The last compound gear before a servo's output shaft runs free on a 1.2 mm steel pin. Zero height is the top of the gear below it on that pin; a fixed 3 mm boss ends the room at 7.15 mm.

On one side, 7.2 mm away, a pinion drives it: 10 teeth, module 0.35, shift +0.55, 1,030 rpm, from 3.55 to 7.05 mm. Below that pinion is its hub, 6.6 mm across. On the other side, 9.2 mm away, it drives the output wheel: 24 teeth, module 0.5, shift +0.03, from 0.05 to 3.55 mm. Above that wheel the output shaft is 6.9 mm across.

It should turn at about 343 rpm and the output at 171. At stall it carries 153 mN m, in either direction. Teeth are 20°, greased. Quantity: 200,000 a year.

The speeds call for 30 teeth at module 0.35 and 12 at module 0.5. The driver is high and the output wheel low, so the wheel sits on top and the pinion points down.

Both diameters are tight. The 11.18 mm wheel passes the output shaft with under 0.2 mm to spare, and the 7.3 mm pinion passes the driver's hub by 0.25 mm. The wheel starts 0.4 mm above the output wheel, so end play cannot make them rub.

At stall the pinion's teeth push with 50 N. They are shifted by +0.4 for thick roots, in acetal, which runs greased on steel.

The wheel's face is 3.1 mm. Its web is sunk 1.2 mm to keep the section even for moulding. Three low spokes cross the sunk ring and take the gates, 0.2 mm under the face. The centre stays full height as the thrust face. The bore is 1.23 mm, with its lead-in at the pinion end.

CAD program (build123d, mm):

```python
"""Third gear, pinion down. z = 0 is the pinion's end, 0.05 mm above the brief's zero.

Constants that end in _Z or _TOP are heights from the servo's base.
"""

from collections import namedtuple
from math import acos, cos, pi, radians, sin, tan
from build123d import *

RIB = 1.1
EDGE = 0.2  # radius of the moulded edges
COVE = 0.3  # radius of the inside corners
LEAD_IN = 0.3
Gear = namedtuple("Gear", "module teeth shift tip root foot")  # the last three are diameters; the round root ends at the foot
WHEEL_3 = Gear(0.35, 30, 0.08, 11.18, 9.76, 10.04)
PINION_3 = Gear(0.5, 12, 0.4, 7.3, 5.3, 5.7)
PRESSURE_ANGLE, BACKLASH = 20, 0.02  # the backlash comes off the teeth of each gear
DECK_Z, DECK_T, PAD_H = 14.6, 1, 0.2
DECK_TOP = DECK_Z + DECK_T
WHEEL_1_FACE, WHEEL_2_FACE, OUTPUT_FACE, WHEEL_3_FACE = 0.9, 1.5, 3.5, 3.1
THRUST_GAP = 0.05  # under each compound gear
WHEEL_GAP = 0.4
PAD_Z = DECK_TOP + PAD_H
GEAR_1_Z = PAD_Z + THRUST_GAP
GEAR_2_Z = GEAR_1_Z + WHEEL_1_FACE + WHEEL_GAP
GEAR_3_Z = OUTPUT_Z = GEAR_2_Z + WHEEL_2_FACE + WHEEL_GAP
WHEEL_3_Z = OUTPUT_Z + OUTPUT_FACE + WHEEL_GAP
GEAR_TOP = WHEEL_3_Z + WHEEL_3_FACE
GEAR_3_H = GEAR_TOP - GEAR_3_Z
WEB_D, WEB_SINK = 7.4, 1.2  # sunk web of gear 3; its three low spokes take the gates
WELL_H = 0.2
WELLS = 3
PIN_D = 1.2
PIN_BOSS_D = 3
GEAR_BORE = PIN_D + 0.03  # running fit, moulded on a ground core pin, +-0.01


def edges_at(builder, z):
    """The level edges at height z."""
    return builder.edges().filter_by(Plane.XY).filter_by_position(Axis.Z, z - 0.01, z + 0.01)


def polar(r, angle):
    return (r * cos(angle), r * sin(angle))


def gear_outline(gear, gap_first=False):
    """Involute teeth with round roots. A tooth points along +x; with gap_first, a gap faces -x instead."""
    module, teeth, shift = gear.module, gear.teeth, gear.shift
    alpha, pitch = radians(PRESSURE_ANGLE), 2 * pi / teeth
    base, root, foot, tip = module * teeth / 2 * cos(alpha), gear.root / 2, gear.foot / 2, gear.tip / 2
    start = max(base, foot)
    at_base = (pi / 2 + 2 * shift * tan(alpha) - BACKLASH / module) / teeth + tan(alpha) - alpha
    flank = [(r, at_base - tan(acos(base / r)) + acos(base / r)) for r in (start, (start + tip) / 2, tip)]
    with BuildSketch(mode=Mode.PRIVATE) as outline:
        with BuildLine():
            for k in range(teeth):
                a = k * pitch + (pi + pitch / 2 if gap_first else 0)
                rising, falling = ([polar(r, a + side * half) for r, half in flank] for side in (-1, 1))
                ThreePointArc(rising)
                Line(rising[-1], falling[-1])
                ThreePointArc(falling)
                if start > foot:
                    Line(rising[0], polar(foot, a - flank[0][1]))
                    Line(falling[0], polar(foot, a + flank[0][1]))
                ThreePointArc(polar(foot, a + flank[0][1]), polar(root, a + pitch / 2), polar(foot, a + pitch - flank[0][1]))
        make_face()
    return outline.sketch


def pin_bore(mouth, end):
    """The running bore of a compound gear. Its one lead-in is at the mouth, where the pin enters, so the core pin draws out."""
    r, throat = GEAR_BORE / 2, mouth + (LEAD_IN if end > mouth else -LEAD_IN)
    with BuildPart(mode=Mode.PRIVATE) as bore:
        with BuildSketch(Plane.XZ):
            Polygon((0, mouth), (r + EDGE / 2, mouth), (r, throat), (r, end), (0, end), align=None)
        revolve(axis=Axis.Z)
    return bore.part


with BuildPart() as gear:
    extrude(gear_outline(PINION_3, gap_first=True), amount=GEAR_3_H - WHEEL_3_FACE)
    extrude(Pos(0, 0, GEAR_3_H - WHEEL_3_FACE) * gear_outline(WHEEL_3), amount=WHEEL_3_FACE)
    with BuildSketch(Plane.XY.offset(GEAR_3_H)):
        Circle(WEB_D / 2)
        Circle(PIN_BOSS_D / 2, mode=Mode.SUBTRACT)
    extrude(amount=-WEB_SINK, mode=Mode.SUBTRACT)
    fillet(edges_at(gear, GEAR_3_H - WEB_SINK), COVE)
    with BuildSketch(Plane.XY.offset(GEAR_3_H - WEB_SINK)):
        with PolarLocations(0, WELLS):
            Rectangle(WEB_D / 2 + EDGE, RIB, align=(Align.MIN, Align.CENTER))
    extrude(amount=WEB_SINK - WELL_H)
    add(pin_bore(0, GEAR_3_H), mode=Mode.SUBTRACT)

result = gear.part
```
